- Carries the upright bearing of a walk-behind truck's steering tiller.
- Datum: swivel axis, z 0 at the top of the steel shelf that holds it.
- Shelf: 15 thick, hole 73.4, four 6.6 holes on an 86 circle, screwed from below.
- Bearings: two tapered rollers, 35 × 55 × 14, at z 21 to 35 and z −45 to −31. The outer rings are pressed in.
- A yoke disc turns above, its underside at z 45. Between it and this part lie two friction linings (bore 61.5, outside 73, 3 thick) and a 6 high spring pressing with 170 N. They must stay centred.
- An angle sensor, 73 across, hangs from z −45 by two M4 screws on a 64 circle.
- A stop block stands 50 from the axis, above the shelf.
- Worst load: 300 N sideways on the grips, 840 above the shelf.
- 150 a year.

Both bearing seats must share one axis, so the housing is turned and bored from C45 bar. The seats are 55 bores with a slight press, each with a shoulder 2.5 high; between them the bore is 50.

The bearings' middles are 66 apart. The side push makes about 250 N·m, or up to 4 kN on each bearing.

A flange of 97, 10 thick, rests on the shelf and clears the stop block by 1.5 mm. Its four M6 threads are tapped right through. The worst screw takes about 1.8 kN. The body below is 73, so the finished unit drops into the shelf's hole.

At z 33 a face carries the lower lining. From there a collar of 61 rises to z 44, centres both linings and stops 1 mm short of the disc. Two blind M4 threads in the lower face hold the sensor; the wall there is 9 mm.

CAD program (CadQuery, mm):

```python
"""Tiller housing. Here z counts from the floor: the shelf's top, the brief's z 0, is at 290."""

import math
import cadquery as cq

SKIRT_TOP = 290
HOUSING_D = 73
HOUSING_Z = (245, 325)
HOUSING_FLANGE = (97, 10)
HOUSING_PCD = 86
TILLER_BEARING = (35, 55, 14)
FRICTION_BORE, FRICTION_T, WAVE_SPRING_H = 61.5, 3, 6  # 170 N between two linings hold the swivel with 2 N m
DISC_Z = (335, 345)
SENSOR_PCD = 64
PITCH = {3: 0.5, 4: 0.7, 5: 0.8, 6: 1, 8: 1.25, 10: 1.5, 12: 1.75, 16: 2, 20: 2.5}
N7 = 0.007


def holes(d, count, pcd, start, z, depth):
    return (
        cq.Workplane("XY", origin=(0, 0, z))
        .polarArray(pcd / 2, start, 360, count)
        .circle(d / 2)
        .extrude(depth)
    )


def tapped(d, count, pcd, start, z, depth):
    """Blind threads, with the core drilled three pitches deeper."""
    core = holes(d - PITCH[d], count, pcd, start, z, depth + 3 * PITCH[d])
    return holes(d, count, pcd, start, z, depth).union(core)


SEAT_R = TILLER_BEARING[1] / 2 - N7
FRICTION_Z, COLLAR_R, COLLAR_TOP = DISC_Z[0] - 2 * FRICTION_T - WAVE_SPRING_H, FRICTION_BORE / 2 - 0.25, DISC_Z[0] - 1
HOUSING_OUTSIDE = [(HOUSING_D / 2 - 1, HOUSING_Z[0]), (HOUSING_D / 2, HOUSING_Z[0] + 1), (HOUSING_D / 2, SKIRT_TOP), (HOUSING_FLANGE[0] / 2, SKIRT_TOP),
                   (HOUSING_FLANGE[0] / 2, SKIRT_TOP + HOUSING_FLANGE[1]), (HOUSING_D / 2, SKIRT_TOP + HOUSING_FLANGE[1]), (HOUSING_D / 2, FRICTION_Z),
                   (COLLAR_R, FRICTION_Z), (COLLAR_R, COLLAR_TOP - 0.5), (COLLAR_R - 0.5, COLLAR_TOP)]


def bearing_seat(mouth, floor):
    return [(SEAT_R + 0.5, mouth), (SEAT_R, mouth + math.copysign(0.5, floor - mouth)), (SEAT_R, floor), (SEAT_R - 2.5, floor)]


HOUSING_PROFILE = (HOUSING_OUTSIDE + bearing_seat(COLLAR_TOP, HOUSING_Z[1] - TILLER_BEARING[2])
                   + bearing_seat(HOUSING_Z[0], HOUSING_Z[0] + TILLER_BEARING[2])[::-1])

result = (
    cq.Workplane("XZ")
    .polyline(HOUSING_PROFILE)
    .close()
    .revolve(360, (0, 0, 0), (0, 1, 0))
    .cut(holes(6, 4, HOUSING_PCD, 45, SKIRT_TOP, HOUSING_FLANGE[1]))
    .cut(tapped(4, 2, SENSOR_PCD, 90, HOUSING_Z[0], 12))
)
```
